We need an anchor for the ballast in the bottom of a floating ball's hull. The hull is 5052 aluminium, 3 mm thick, painted after all hot work, and must not be pierced.

Datum is the centre of its inside floor. The floor is flat over 86 mm; beyond that the wall follows a sphere of 177 mm inside radius, centred 171 mm above the floor. The ballast's lowest disc is 132 mm across and rests on your part. Three M5 screws on a 50 mm circle come down through the stack and reach 7 mm below its underside.

About 5 kg, ballast and equipment deck together, hangs from these screws when the ball is upside down. Bilge water is possible. We build 20 a year.

Two heights decide the thickness. At the ballast disc's edge, 66 mm out, the hull's wall has already risen 171 − √(177² − 66²) = 6.8 mm, so a thinner plate would let the disc foul it. The screws also need their 7 mm of depth without touching the hull. An 8 mm plate satisfies both, with about 1 mm to spare in each case.

Since the hull can't be pierced, the plate is welded to it, and the same 5052 alloy suits that. A diameter of 80 mm leaves 3 mm of flat floor all round for the weld fillet.

Three M5 threads on the 50 mm circle share 49 N when the ball is inverted, about 16 N each, so plain threads in aluminium are enough. The outline is a flat disc, so it is laser-cut and tapped, and then painted together with the hull.

CAD program (build123d, mm):

```python
"""Keel plate."""

import math
from build123d import *

KEEL_D, KEEL_T, KEEL_CIRCLE = 80, 8, 50
LOW = (Align.CENTER, Align.CENTER, Align.MIN)


def sin(angle):
    return math.sin(math.radians(angle))


def cos(angle):
    return math.cos(math.radians(angle))


def polar(r, angle):
    return r * cos(angle), r * sin(angle)


def circle_of(d, count, phase=0):
    return [polar(d / 2, phase + k * 360 / count) for k in range(count)]


KEEL_HOLES = circle_of(KEEL_CIRCLE, 3)

with BuildPart() as plate:
    Cylinder(KEEL_D / 2, KEEL_T, align=LOW)
    with Locations(*KEEL_HOLES):
        Hole(5 / 2)

result = plate.part
```
